A small touch-screen console hangs on the front of a delivery robot's cabinet. This part closes its left end and fixes that end to the cabinet post.

Datum: the post's front face is y = 0, forward is negative; z = 0 is the console's foot; x = 0 is the console's left end, with x towards the post.

- The console shell is 1.5 mm stainless sheet and ends at x = -1.5. Its outer line runs from the post face at z = 205 to y = -15, down to y = -120 at z = 64, then back to the post at the foot. Its bends have an outer radius of 3. The joint is permanent.
- The post covers x = 25 to 55. It offers M5 threads at x = 40, z = 21 and 183.
- Shell and screen weigh about 1.7 kg, shared by two ends; fingers press on the screen.
- People touch the edges.
- 20 a year.

The weight is under 10 N per end and fingers add little, so joining decides the sheet: 1.5 mm stainless 304, equal to the shell, welds without burning through the thinner side. The cheek is laser-cut to the shell's side view, up to 6 mm lower near the foot, and covers the shell's cut end. Its two front corners have a 3 mm radius, so they follow the shell's bends and leave an even seam.

The post lies outside the console, so I fold a flange outwards, 54 mm past the cheek's face and 205 mm high. It stops 1 mm short of the post's outer edge. Two 5.5 mm holes take the M5 screws, which a key reaches from the front without opening the console. One bend makes the whole part. Tumbling before welding takes the burrs off the edges that hands meet.

The part in build123d (millimetres):

```python
"""Left console cheek."""

from build123d import *

CLEAR = {3: 3.4, 4: 4.5, 5: 5.5, 6: 6.6, 8: 9, 10: 11, 12: 13}  # clearance holes by thread
ON_FLOOR = (Align.CENTER, Align.CENTER, Align.MIN)
LOCKER_W, LOCKER_L, POST_TOP = 450, 690, 1205
POST = 30
POST_X = (LOCKER_W - POST) / 2
CONSOLE_X, CONSOLE_T, CONSOLE_Z, CONSOLE_SCREW_ZS = 170, 1.5, 1000, (1021, 1183)
CONSOLE_BROW, CONSOLE_NOSE = (-360, POST_TOP), (-465, 1064)
UP = (0, 0, 1)
LEFT = (1, 0, 0)
RIGHT = (-1, 0, 0)
BEHIND = (0, 1, 0)


def spot(origin, out=UP, across=None):
    """A place whose z points along out."""
    return Plane(origin, across or (BEHIND if abs(Vector(out).normalized().X) > 0.5 else LEFT), out).location


def outline(*corners):
    """A polygon; a corner's third number is its radius."""
    with BuildSketch() as sketch:
        Polygon(*(c[:2] for c in corners), align=None)
        for x, y, radius in (c for c in corners if len(c) > 2 and c[2]):
            fillet(sketch.vertices().sort_by_distance((x, y, 0))[0], radius)
    return sketch.sketch


def bend_radius(t):
    return {3: 4, 5: 6.5}.get(t, t)


def strip(t, *points):
    """The section of bent sheet that lies left of the line through the points."""
    line = [Vector(p) for p in points]
    lefts = [Vector(UP).cross(b - a).normalized() for a, b in zip(line, line[1:])]
    mitres = [lefts[0], *((p + q) / (1 + p.dot(q)) for p, q in zip(lefts, lefts[1:])), lefts[-1]]
    tight, wide = bend_radius(t), bend_radius(t) + t
    radii = [(0, 0), *((wide, tight) if p.cross(q).Z > 0 else (tight, wide) for p, q in zip(lefts, lefts[1:])), (0, 0)]
    near = [(p.X, p.Y, r[0]) for p, r in zip(line, radii)]
    far = [(p.X + m.X * t, p.Y + m.Y * t, r[1]) for p, m, r in zip(line, mitres, radii)]
    return outline(*near, *far[::-1])


def drill(d, points, along=UP, depth=None):
    """Holes in the part being built: from each point to a depth, or through the sheet at that point."""
    with Locations(*(spot(p, along) for p in points)):
        Cylinder(d / 2, depth or 16, align=ON_FLOOR if depth else Align.CENTER, mode=Mode.SUBTRACT)


CONSOLE_LINE = [(y + LOCKER_L / 2, z - CONSOLE_Z) for y, z in (CONSOLE_BROW, CONSOLE_NOSE)]  # from the posts' faces and the console's foot
BROW, NOSE = (Vector(0, *p) for p in CONSOLE_LINE)

root, flat = -2 * CONSOLE_T, -10
with BuildPart() as cheek:
    extrude(strip(CONSOLE_T, (POST_X + POST / 2 - 1 - CONSOLE_X, 0), (-CONSOLE_T, 0), (-CONSOLE_T, flat)), amount=BROW.Z)
    extrude(Plane.YZ * outline((root, 0), (root, BROW.Z), (*CONSOLE_LINE[0], 3), (*CONSOLE_LINE[1], 3), (flat, 0)), amount=CONSOLE_T, dir=RIGHT)
    drill(CLEAR[5], [(POST_X - CONSOLE_X, 0, z - CONSOLE_Z) for z in CONSOLE_SCREW_ZS], BEHIND)

result = cheek.part
```
